Four a year are needed of this plate, which closes the front or rear of a carriage that slides up and down a square column. Measured from the column's axis, the running strips lie at 59 mm and cover 29 to 59 mm to either side. Four acetal sliders, 20 mm across and 7 thick, run on them with 0.1 mm play, each set by an M8 screw from outside. Two side plates, inner faces at 62 mm, have holes on a line 68 mm forward: M6 at 48 mm and 5 mm dowels at 20 mm above and below mid-height. At the front, a lifting rope's M6 stud, 12 mm long, pulls on that line with 260 N, and a lock pad's M6 stud enters the outer face 10 mm below mid-height. The carriage takes a tilting moment of 120 N m.

The plate fits between the side plates, so it is 124 mm wide. Its holes must lie at 68 mm, midway through the edge, which makes it 12 mm thick. I mill it from 6061 plate.

The sliders take the tilt, so I put them far apart: 140 mm in height and 92 across. Then 120 N m is 860 N on two sliders, or about 1.7 MPa on each bevelled face, which acetal bears easily. With 5 mm of metal beyond their pockets, the plate is 170 mm high.

Each pocket is 5.5 mm deep. The slider sits 4.1 mm in it and stands 2.9 mm out to the strip, and 6.5 mm of plate is left for the M8 thread, about five turns.

The edges have tapped holes and dowel holes at both ends. The rope's thread is in the top edge, in line with the pull. Front and rear plates are the same piece, so the rope's and lock's holes stay empty at the rear.

The part in build123d (millimetres):

```python
"""Carriage face."""

from math import radians, tan
from typing import NamedTuple
from build123d import *

LEAD_IN = 0.5
PITCH = {2.5: 0.45, 3: 0.5, 4: 0.7, 5: 0.8, 6: 1, 8: 1.25, 10: 1.5, 12: 1.75}
CAP = "ISO4762"
GRUB = "ISO4026"
DRILL_POINT = tan(radians(20)) / 2  # height of a 140 degree point, a mm of diameter
COLUMN_SIDE = 110
STRIP_T = 4
STRIP_OUT = COLUMN_SIDE / 2 + STRIP_T
PLATE_T = 12
CARRIAGE_IN = 62
CARRIAGE_H = 170
SLIDER_D, SLIDER_T, SLIDER_AT, SLIDER_POCKET, SLIDER_PLAY, GIB_L = 20, 7, (46, 70), 5.5, 0.1, 16
SLIDER_BACK = STRIP_OUT + SLIDER_PLAY + SLIDER_T
LOCK_Z = -10
X, Y, Z = Vector(1, 0, 0), Vector(0, 1, 0), Vector(0, 0, 1)


def at(point, way, x_way=None):
    """A place at point, with its z along way."""
    return Plane(origin=point, z_dir=way, x_dir=x_way).location


HERE = Location()
LOCK_SEAT = at((0, -CARRIAGE_IN - PLATE_T, LOCK_Z), -Y)


class Set(NamedTuple):
    kind: str
    d: float
    length: float
    places: list  # screws: under the head; dowels: at their middle

    def on(self, *frames):
        return self._replace(places=[f * p for f in frames for p in self.places])

    def within(self, frame):
        return self.on(frame.inverse())


def row(kind, d, length, way, points):
    return Set(kind, d, length, [at(p, way) for p in points])


def dowels(d, length, way, points):
    return row("ISO2338", d, length, way, points)


BOTH = (-1, 1)
TURN_OVER = Rot(0, 180, 0)
CARRIAGE_SCREWS = row(CAP, 6, 20, -X, [(-CARRIAGE_IN - 5.5, s * (CARRIAGE_IN + PLATE_T / 2), t * 48) for s in BOTH for t in BOTH])
CARRIAGE_DOWELS = dowels(5, 16, X, [(-CARRIAGE_IN, -CARRIAGE_IN - PLATE_T / 2, 20 * s) for s in BOTH])
FACE_GIBS = row(GRUB, 8, GIB_L, -Y, [(SLIDER_AT[0] * s, -SLIDER_BACK - GIB_L, SLIDER_AT[1] * t) for s in BOTH for t in BOTH])  # each sets one slider's play
ROPE_END = row("", 6, 12, Z, [(0, -CARRIAGE_IN - PLATE_T / 2, CARRIAGE_H / 2)])


def sink(places, *rows):
    """A round hole at each place. Rows: (diameter, depth under the place), from the mouth down."""
    points = [(0, 0, -rows[0][1]), *((d / 2, 0, -z) for d, z in rows if d), (0, 0, -rows[-1][1])]
    with Locations(*places):
        add(Solid.revolve(Face(Wire.make_polygon(points)), 360, Axis.Z), mode=Mode.SUBTRACT)


def drill(places, d, depth, blind=False):
    sink(places, (d, 0), (d, depth), *[(0, depth + d * DRILL_POINT)] * blind)


def seat(places, d, depth, lip=0, through=0):
    """A bore with a lead-in and a shoulder; lip is the diameter that goes on through."""
    sink(places, (d + 2 * LEAD_IN, 0), (d, LEAD_IN), (d, depth), *[(lip, depth), (lip, through)] * bool(lip))


def tap(screws, through=0):
    """Tapped holes: blind, or through what lies so far beyond the tip."""
    d, pitch, tip = screws.d, PITCH[screws.d], screws.length
    core = round(d - pitch + 0.01, 1)
    end = [(d, tip + through)] if through else [(d, tip + 2 * pitch), (core, tip + 2 * pitch), (core, tip + 5 * pitch), (0, tip + 5 * pitch + core * DRILL_POINT)]
    sink(screws.places, (d, -2 * (screws.kind == GRUB)), *end)


def ream(pins, through=0):
    """Dowel holes, on both sides of the joint."""
    d, half = pins.d, pins.length / 2 + 1 + through
    sink(pins.places, (0, -half - d * DRILL_POINT), (d, -half), (d, half), (0, half + d * DRILL_POINT))


def outline(*corners, mode=Mode.ADD):
    """A polygon in the open sketch; a third number rounds that corner."""
    face = Face(Wire.make_polygon([c[:2] for c in corners]))
    for c in corners:
        if len(c) > 2:
            face = face.fillet_2d(c[2], [face.vertices().sort_by_distance(c[:2])[0]])
    add(face if face.normal_at().Z > 0 else -face, mode=mode)


def panel(u, v, r=0, mode=Mode.ADD):
    """A rectangle from u[0] to u[1] and v[0] to v[1] in the open sketch."""
    outline(*((a, b, r)[:3 if r else 2] for a, b in ((u[0], v[0]), (u[1], v[0]), (u[1], v[1]), (u[0], v[1]))), mode=mode)


def front_view(y):
    """Sketch in (x, z); extrudes toward -y."""
    return Plane.XZ.offset(-y)


def about(middle, size):
    return middle - size / 2, middle + size / 2


def slider_pockets(gibs):
    seat([p * at((0, 0, CARRIAGE_IN - SLIDER_BACK - gibs.length), -Z) for p in gibs.places], SLIDER_D, SLIDER_POCKET)
    tap(gibs, through=1)


FACE_PINS = CARRIAGE_DOWELS.on(HERE, TURN_OVER)

with BuildPart() as face:
    with BuildSketch(front_view(-CARRIAGE_IN)):
        panel(about(0, 2 * CARRIAGE_IN), about(0, CARRIAGE_H))
    extrude(amount=PLATE_T)
    slider_pockets(FACE_GIBS)
    tap(CARRIAGE_SCREWS.on(HERE, TURN_OVER))
    ream(FACE_PINS)
    tap(ROPE_END)
    drill([LOCK_SEAT], 6, PLATE_T)  # M6, for the lock's pad

result = face.part
```
